- What it does: carries four steel blades under a robotic mower, two that cut and two that chop the clippings again.
- Datum: the underside of the metal hub it hangs from, on the axis.
- Hub: face 45 mm across; spigot 14 mm across, 5 mm down; three M4 threads on a 34 mm circle. Its face has three pockets, 6 mm across and 1 mm deep, on a 28 mm circle.
- Blades: 75 × 20 × 1 mm, central hole 5.2 mm for an M5 screw and nut. Two slots, 8 × 4 mm, lie 21 mm along and 2 mm across from it.
- Blade tips sweep 220 mm. The cutting blades' undersides lie 16 mm below the datum, the chopping blades' 13 mm higher and at right angles.
- Speed: 3,400 rpm, both ways. Each blade pulls outward with 86 N and must not turn on its screw.
- Wet grass, stones.
- 20,000 a year.

Each blade's centre sits 72 mm out, which puts the tips on the 220 mm circle. The disc itself is only 170 mm across, so the blades' outer ends are free to cut.

Glass-filled PA6 makes a stiff, light rotor, and moulding forms all the seats at once. The web is 3 mm thick; a central boss lifts it to the hub. Ribbed pads set the two blade levels, one below the web and one above.

The direction reverses, so clamping alone isn't trusted to hold a blade. Two cheeks stand 0.15 mm off its long edges, and an oblong key fills one slot. Hexagonal pockets hold the nuts, so one tool is enough.

The gate lies on the boss under one of the hub's pockets. Its stub can't tilt the disc, whichever of the three positions it is fitted in. Roots of ribs and pads have 0.8 mm fillets against cracks.

The part in build123d (millimetres):

```python
"""Cutter disc. Cutting blades lie under it along x, mulching blades on it along y. Two cheeks and a key in its slot keep each from turning.
z = 0 is the ground at a cutting height of 40; the hub's underside, the brief's datum, lies at z = 56."""

import math
from build123d import *

def ring(radius, count, start=0, centre=(0, 0)):
    turns = [math.radians(start + 360 * k / count) for k in range(count)]
    return [(centre[0] + radius * math.cos(t), centre[1] + radius * math.sin(t)) for t in turns]


CLEAR_L = 4.5
DRAFT = 0.8  # of ribs, deep bosses and bores
ROOT = 0.8  # the radius at the foot of ribs and bosses that carry load
CUT_Z = 40
BLADE = (75, 20, 1)
BLADE_AT = 72
BLADE_SLOT = (21, 2, 8, 4)
DISC_R, DISC_Z, DISC_THICK, DISC_TOP, MULCH_Z = 85, 44, 3, 56, 53
DISC_SCREWS = ring(17, 3, 30)
CUT_HUB_SPIGOT = 14


def tan(degrees):
    return math.tan(math.radians(degrees))


def edges_of(line):
    """The edges of the closed line, with its corners rounded."""
    points = [Vector(p[:3]) for p in line]
    corners = []
    for before, at, after, row in zip(points[-1:] + points, points, points[1:] + points[:1], line):
        corners.append((at + (before - at).normalized() * row[3], at, at + (after - at).normalized() * row[3]))
    edges = []
    for (start, at, end), following in zip(corners, corners[1:] + corners[:1]):
        if start != end:
            edges.append(Edge.make_bezier(start, at, end))
        edges.append(Edge.make_line(end, following[0]))
    return edges


def wire(line):
    return Wire(edges_of(line))


def skin(*lines):
    """The solid that is ruled from line to line."""
    faces = [Face(wire(lines[0])), Face(wire(lines[-1]))]
    for low, high in zip(lines, lines[1:]):
        for a, b in zip(edges_of(low), edges_of(high)):
            corners = [a @ 0, a @ 1, b @ 1, b @ 0]
            twist = (corners[1] - corners[0]).cross(corners[3] - corners[0]).normalized().dot(corners[2] - corners[0])
            flat = a.geom_type == GeomType.LINE and abs(twist) < 1e-8
            faces.append(Face(Wire.make_polygon(corners)) if flat else Face.make_surface_from_curves(a, b))
    return Solid(Shell(faces))


def outline(points, plane=Plane.XZ):
    """A sketch of corners (u, v) or (u, v, c) on the plane."""
    return Face(wire([(*plane.from_local_coords(p[:2]), p[2] if len(p) > 2 else 0) for p in points]))


def peg(spot, start, end, d, draft=0, plane=Plane.XY):
    """A round from height start, where it is d across, to end; it grows on its way by the draft."""
    foot = Plane(plane.from_local_coords((spot[0], spot[1], start)), plane.x_dir, plane.z_dir * math.copysign(1, end - start))
    length = abs(end - start)
    return Solid.make_cone(d / 2, d / 2 + length * tan(draft), length, foot) if draft else Solid.make_cylinder(d / 2, length, foot)


def pegs(spots, start, end, d, draft=0, plane=Plane.XY):
    return [peg(spot, start, end, d, draft, plane) for spot in spots]


def rib(a, b, root, tip, thick, draft=DRAFT):
    """A rib in plan from a to b, from the height of its root to that of its tip, where it has that thickness."""
    along = (Vector(b[:2]) - Vector(a[:2])).normalized()
    across = Vector(-along.Y, along.X)

    def at(z):
        grow = abs(z - tip) * tan(draft)
        ends = (Vector(a[0], a[1], z) - along * grow, Vector(b[0], b[1], z) + along * grow)
        return [(*(ends[k] + across * side * (thick / 2 + grow)), 0) for k, side in ((0, -1), (1, -1), (1, 1), (0, 1))]
    return skin(at(root), at(tip))


def corners(solid, hollow=True, least=30):
    """The edges at which two faces turn by so many degrees or more: the inside corners, or the outside ones."""
    sides, found = {}, []
    for face in solid.faces():
        for edge in face.edges():
            sides.setdefault(edge, []).append(face)
    for edge, faces in sides.items():
        if len(faces) == 2:
            one, other = (face.normal_at(edge @ 0.5) for face in faces)
            if one.get_angle(other) >= least and (one.cross(edge % 0.5).dot(other) > 0) == hollow:
                found.append(edge)
    return found


NUT_AF, NUT_HIGH = 8.1, 6.2

top, low = DISC_Z + DISC_THICK, CUT_Z + BLADE[2]
along, across, slot_long, slot_wide = BLADE_SLOT
cheeks = [side * (BLADE[1] / 2 + 1.4) for side in (-1, 1)]
with BuildPart() as disc:
    revolve(outline([(CUT_HUB_SPIGOT / 2 + 0.05, DISC_TOP), (24.5, DISC_TOP, 1.5), (25, top), (DISC_R, top, 1), (DISC_R, DISC_Z), (22.4, DISC_Z), (22, DISC_TOP - 3), (CUT_HUB_SPIGOT / 2 + 0.05, DISC_TOP - 3)]), Axis.Z)
    for side in (-1, 1):
        mulch, cut = (0, side * BLADE_AT), (side * BLADE_AT, 0)
        mulch_peg, cut_peg = (side * across, side * (BLADE_AT - along)), (side * (BLADE_AT - along), side * across)
        add([rib((x, side * 22.5), (x, side * (DISC_R - 3)), top - 1, MULCH_Z, 2) for x in (-7, 7)] + [rib((-7, side * y), (7, side * y), top - 1, MULCH_Z, 2) for y in (37, 60)])
        add([rib((side * 22.5, y), (side * (DISC_R - 3), y), top - 1, top + 3, 2) for y in (-7, 7)] + [rib((side * 37, y), (side * (DISC_R - 3), y), DISC_Z + 1, low, 2) for y in (-7, 7)])
        add([peg(mulch, MULCH_Z, top - 1, 13, 1), peg(cut, top + 5, top - 1, 13, 1), peg(cut, low, DISC_Z + 1, 13, 1)])
        add([rib((x, side * 34), (x, side * (DISC_R - 4)), top - 1, MULCH_Z + BLADE[2] + 0.5, 2.5) for x in cheeks] + [rib((side * 34, y), (side * (DISC_R - 3), y), DISC_Z + 1, CUT_Z - 0.5, 2.5) for y in cheeks])
        for spot, tip, root, turn in ((mulch_peg, MULCH_Z + 2, top - 1, 90), (cut_peg, low - 2, DISC_Z + 1, 0)):
            with BuildSketch(Plane((*spot, root))):
                SlotOverall(slot_long - 0.3, slot_wide - 0.1, turn)
            extrude(amount=tip - root, taper=1)
        for spot, start, depth in ((mulch, DISC_Z + NUT_HIGH - 0.2, -NUT_HIGH), (cut, top - 2, 8)):
            with BuildSketch(Plane((*spot, start))):
                RegularPolygon(NUT_AF / 2, 6, major_radius=False)
            extrude(amount=depth, taper=-0.6, mode=Mode.SUBTRACT)
        add(pegs([mulch, cut], low, MULCH_Z, 5.3), mode=Mode.SUBTRACT)
    fillet([edge for edge in corners(disc.part) if any(abs((edge @ 0.5).Z - face) < 0.01 for face in (DISC_Z, top))], ROOT)
    add(pegs(DISC_SCREWS, DISC_TOP - 3, DISC_TOP, CLEAR_L), mode=Mode.SUBTRACT)

result = disc.part
```
